A clear polycarbonate shipping box holds 25 level wafers, 300 mm across and 0.775 mm thick, at 10 mm pitch, and needs a support for their edges on each side; 200,000 supports a year. The support is set in the box's mould and the 3.5 mm side wall is moulded round its back. Measured from the box's middle plane and its back, the wafers' axis lies at 0 and 168 mm, and the wall's outside runs through 130.5/73, 157.5/133, 158.7/250 and 167.5/270, with corners rounded by 20, 30, 15 and 15 mm. A robot's hand needs 250 mm between the two sides and lifts a wafer by 3 mm; level with the axis, the slots' bottoms must be 301 to 303.5 mm apart. Each side carries 16 N, touches wafers only at the edge, and is washed often.

White PC, injection moulded, fuses with the wall that is moulded round it. The comb is the same seen from above or below, so one mould serves both sides.

Twenty-six shelves make 25 slots, with a shelf over the top wafer too. They draw sideways out of the mould and taper from 4 mm at the root to 1.7 mm at the tip. Tips at 129.5 mm leave 259 mm for the robot. On each shelf two ridges, 56 mm behind and 64 mm ahead of the axis, are about 4 mm thick where the wafer's edge lies. They thin inward, so the wafer's face stays clear. Above a wafer 10 - 4 - 0.8 = 5.2 mm remain for the 3 mm lift.

The back is a band 3.2 mm thick that follows the wall, 3 mm under its outside. Its inner face puts the slots' bottoms 303.3 mm apart. Twenty-five ribs, 4 mm wide, rise 1.2 mm from the band into the wall and key it there.

CAD program (CadQuery, mm):

```python
"""Wafer comb, for the side toward +x.

x counts from the box's middle plane and z from its back toward the front; y is upright, from the comb's middle.
"""

import functools
import math
import cadquery as cq

AXIS_Z = 168  # the wafers' axis
SLOTS = 25
PITCH = 10
FACE_Z = AXIS_Z + 166
LEDGE_Z = FACE_Z - 21  # front end of the side wall
SIDE = [(123, 0, 15), (130.5, 73, 20), (157.5, 133, 30), (158.7, 250, 15), (167.5, 270, 15), (169.5, LEDGE_Z, 0)]  # x, z, radius
SHELVES, SHELF_T, COMB_L = SLOTS + 1, 4, 256
COMB_KEY, COMB_BACK, COMB_FACE = 1.8, 3, 6.2  # depths under the side wall's outside
COMB_X, COMB_REAR, COMB_FRONT, SHELF_TIP, SHELF_FRONT, REST_Z = 128.5, 74.5, 255, 129.5, 246, (112, 232)
SHELF_TAPER = [(SIDE[3][0], 4.2), (152, 4), (140, 2.2), (COMB_X, 1.7)]  # x, thickness
REST_TAPER = [(SIDE[3][0], 4.4), (COMB_X, 3.8)]  # the same for the two low ridges on which the wafer's edge lies
TIP_R = 11


def drafted(*rows):
    """A drafted block through rectangles: (place along x, from and to along y and z)."""
    rims = [
        cq.Wire.makePolygon([(x, y0, z0), (x, y1, z0), (x, y1, z1), (x, y0, z1)], close=True)
        for x, y0, y1, z0, z1 in rows
    ]
    return cq.Solid.makeLoft(rims, True)


@functools.cache
def side_view(inset):
    """One half of the shell's section round a wafer, in x and z."""
    top = FACE_Z + 22
    points = [(0, 0)] + [(x, z) for x, z, _ in SIDE] + [(SIDE[-1][0] + 2, top), (0, top)]
    view = cq.Face.makeFromWires(cq.Wire.makePolygon([(x, z, 0) for x, z in points], close=True))
    for x, z, radius in SIDE[:-1]:
        view = view.fillet2D(radius, [v for v in view.Vertices() if abs(v.X - x) + abs(v.Y - z) < 0.01])
    return view.outerWire().offset2D(-inset, "intersection")[0]


def comb_band(outer, inner, length):
    """A strip of the side wall's section between two depths."""
    section = (
        cq.Sketch()
        .face(side_view(outer))
        .face(side_view(inner), mode="s")
        .push([(COMB_X + 25, (COMB_REAR + COMB_FRONT) / 2)])
        .rect(50, COMB_FRONT - COMB_REAR, mode="i")
        .reset()
    )
    return cq.Workplane("XZ").placeSketch(section).extrude(length / 2, both=True)


def make_shelf():
    root = SIDE[3][0]
    shelf = cq.Workplane(obj=drafted(*[(x, -t / 2, t / 2, 0, COMB_FRONT) for x, t in SHELF_TAPER]))
    for z in REST_Z:
        shelf = shelf.union(drafted(*[(x, -t / 2, t / 2, z - t / 2, z + t / 2) for x, t in REST_TAPER]))

    # the rounded front corner of the tip
    corner_z = SHELF_FRONT - 3
    slope = math.atan2(SHELF_FRONT + 1 - corner_z, root - SHELF_TIP)
    setback = TIP_R / math.tan((math.pi / 2 + slope) / 2)
    outline = (
        cq.Workplane("XZ")
        .moveTo(root, SHELF_FRONT + 1)
        .lineTo(SHELF_TIP + setback * math.cos(slope), corner_z + setback * math.sin(slope))
        .tangentArcPoint((SHELF_TIP, corner_z - setback), relative=False)
        .lineTo(SHELF_TIP, 228)
        .spline(
            [(137, 204), (140.5, AXIS_Z), (136, 120), (SHELF_TIP, 84)],
            tangents=[(0, -1), (-0.2, -1)],
            includeCurrent=True,
        )
        .lineTo(root, 84)
        .close()
        .extrude(SHELF_T, both=True)
    )
    inside = (
        cq.Workplane("XZ")
        .placeSketch(cq.Sketch().face(side_view(COMB_FACE - 1)))
        .extrude(SHELF_T, both=True)
    )
    return shelf.intersect(outline.intersect(inside))


def make_comb():
    shelf = make_shelf().val()
    key = comb_band(COMB_KEY, COMB_BACK + 1, 4).val()  # ribs that key the comb into the wall
    shelves = cq.Workplane("XY").rarray(1, PITCH, 1, SHELVES).eachpoint(lambda loc: shelf.moved(loc))
    keys = cq.Workplane("XY").rarray(1, PITCH, 1, SLOTS).eachpoint(lambda loc: key.moved(loc))
    return comb_band(COMB_BACK, COMB_FACE, COMB_L).union(shelves).union(keys)


result = make_comb()
```
